Please design the piece that ends a robot's shin and carries its ankle joint. Take the joint's centre as datum, with x across and z up the leg.

The shin ends at z = 43 in a flat face, 24 mm across and 34 mm deep. It has M6 threads at y = ±8 and a 4 mm dowel hole in the middle. The ankle is a 26 mm cube on a 16 mm pin along x. The pin runs in two flanged bushes, 18 mm outside and 11 mm long with a 1 mm flange, one on each side of the cube. As the foot pitches, its parts sweep a radius of 28.5 mm about the pin near the middle plane, and 26.5 mm at x = ±12.

Up to 4 kN comes down the leg. If the foot is held, the hip can twist it with 155 N m about z. The setting is indoors, and the yearly number is 400.

The load runs from one flat face into two bushes, so the shape is a fork with a solid bridge. The cheeks start 14.1 mm from the middle, which leaves room for the cube, the bush flanges and 0.1 mm of play. Each is 10 mm thick, so 4 kN gives 4,000 / (2 × 16 × 10) = 12.5 MPa on the bushes. The bridge's underside lies at z = 29, just outside the foot's sweep.

Two screws only 16 mm apart cannot hold 155 N m by friction. The cheeks therefore run 8 mm up past the shin's end and straddle it with 0.1 mm on each side. If the screws slip, the shin bears on this saddle. The dowel only locates.

I mill it from a block of 7075-T6 and bore both eyes in line, because the pin runs through both. The M6 heads sink 6 mm into the bridge, out of the foot's way. It is tumbled and anodised.

The part in build123d (millimetres):

```python
"""Ankle fork. A dowel locates it. Its saddle straddles the shin's end and stops it if the leg's yaw torque overcomes the screws' friction."""

import math
from build123d import *

WAYS = {"+x": (0, 90, 0), "-x": (0, -90, 0), "+y": (-90, 0, 0), "-y": (90, 0, 0), "+z": (0, 0, 0), "-z": (180, 0, 0)}


def facing(way, x=0, y=0, z=0):
    """A seat at x, y, z whose own z looks that way."""
    return Location((x, y, z), WAYS[way])


SHIN_LENGTH = 400
FAR = 600  # a cut that runs right through
METRIC = {2: (0.4, 2.4, 3.8, 1.5), 2.5: (0.45, 2.9, 4.5, 2), 3: (0.5, 3.4, 5.5, 2.5), 4: (0.7, 4.5, 7, 3), 5: (0.8, 5.5, 8.5, 4), 6: (1, 6.6, 10, 5), 8: (1.25, 9, 13, 6)}
PIN_PRESS = 0.02  # off the reamed hole of a dowel that nothing else keeps in
PIN_PLAY = 0.02  # on the reamed hole that slips over a dowel
FRAME_DOWEL = (4, 10)
SHIN_HALF = 12
SHIN_END = 43 - SHIN_LENGTH
CROSS = 26
PITCH_PIN = 16
ANKLE_CHEEK = 10
FORK_SADDLE = 8
SADDLE_PLAY = 0.1
DOWN = (Align.CENTER, Align.CENTER, Align.MAX)
CUT = Mode.SUBTRACT


def polar(radius, angle):
    return radius * math.cos(math.radians(angle)), radius * math.sin(math.radians(angle))


def across(axis, at):
    """The sketch plane square to an axis: (y, z) for x, (x, z) for y, (x, y) for z."""
    return {"x": Plane.YZ.offset(at), "y": Plane.XZ.offset(-at), "z": Plane.XY.offset(at)}[axis]


def outline(*corners):
    """A closed sketch through corners (u, v) or (u, v, radius)."""
    points = [c[:2] for c in corners]
    clockwise = sum((b[0] - a[0]) * (b[1] + a[1]) for a, b in zip(points, points[1:] + points[:1])) > 0
    with BuildSketch(mode=Mode.PRIVATE) as sketch:
        Polygon(*(points[::-1] if clockwise else points), align=None)
        for u, v, radius in (c for c in corners if len(c) == 3):
            fillet(sketch.vertices().sort_by_distance((u, v, 0))[0], radius)
    return sketch.sketch


def disc(diameter, u=0, v=0):
    with BuildSketch(mode=Mode.PRIVATE) as sketch:
        with Locations((u, v)):
            Circle(diameter / 2)
    return sketch.sketch


def pad(u0, u1, v0, v1, radius=0):
    return outline(*((u, v, radius) if radius else (u, v) for u, v in ((u0, v0), (u1, v0), (u1, v1), (u0, v1))))


def lever(a, a_diameter, b, b_diameter):
    """Two eyes and the tangents between them."""
    way = math.degrees(math.atan2(b[1] - a[1], b[0] - a[0]))
    spread = math.degrees(math.acos((a_diameter - b_diameter) / 2 / math.dist(a, b)))
    on_a, on_b = ([Vector(*c) + Vector(*polar(d / 2, way + t)) for t in (-spread, back, spread)] for c, d, back in ((a, a_diameter, 180), (b, b_diameter, 0)))
    with BuildSketch(mode=Mode.PRIVATE) as sketch:
        with BuildLine():
            ThreePointArc(*on_a)
            Line(on_a[2], on_b[2])
            ThreePointArc(*on_b)
            Line(on_b[0], on_a[0])
        make_face()
    return sketch.sketch


def slab(sketch, axis, start, end, mode=Mode.ADD):
    """Extrudes a sketch along an axis from start to end."""
    return extrude(across(axis, start) * sketch, amount=end - start, dir=[float(axis == a) for a in "xyz"], mode=mode)


def drilled(seats, diameter, depth):
    with Locations(*seats):
        Cylinder(diameter / 2, depth, align=DOWN, mode=CUT)


def cleared(seats, thread, depth, sunk=0):
    """Clearance holes, counterbored by sunk."""
    drilled(seats, METRIC[thread][1], depth)
    if sunk:
        drilled(seats, METRIC[thread][2] + 1, sunk)


def doweled(seats, tight=False, depth=FRAME_DOWEL[1] / 2 + 1):
    """Reamed holes for the dowels between two frame pieces: tight in the piece that keeps them."""
    drilled(seats, FRAME_DOWEL[0] + (-PIN_PRESS if tight else PIN_PLAY), depth)


def fork_seats(z):
    return [facing("-z", 0, y, z) for y in (-8, 8)]


inside, top = CROSS / 2 + 1.1, SHIN_LENGTH + SHIN_END
with BuildPart() as fork:
    slab(lever((0, 0), 27, (0, top), 32) & pad(-FAR, FAR, -FAR, top + FORK_SADDLE), "x", -inside - ANKLE_CHEEK, inside + ANKLE_CHEEK)
    slab(pad(-SHIN_HALF - SADDLE_PLAY, SHIN_HALF + SADDLE_PLAY, top, FAR), "y", -FAR, FAR, CUT)
    doweled([Pos(Z=top)], tight=True)
    slab(pad(-inside, inside, -FAR, top - 14, 5.5), "y", -FAR, FAR, CUT)
    slab(disc(PITCH_PIN + 2), "x", -FAR, FAR, CUT)
    cleared(fork_seats(top - 14), 6, 14, sunk=6)

result = fork.part
```
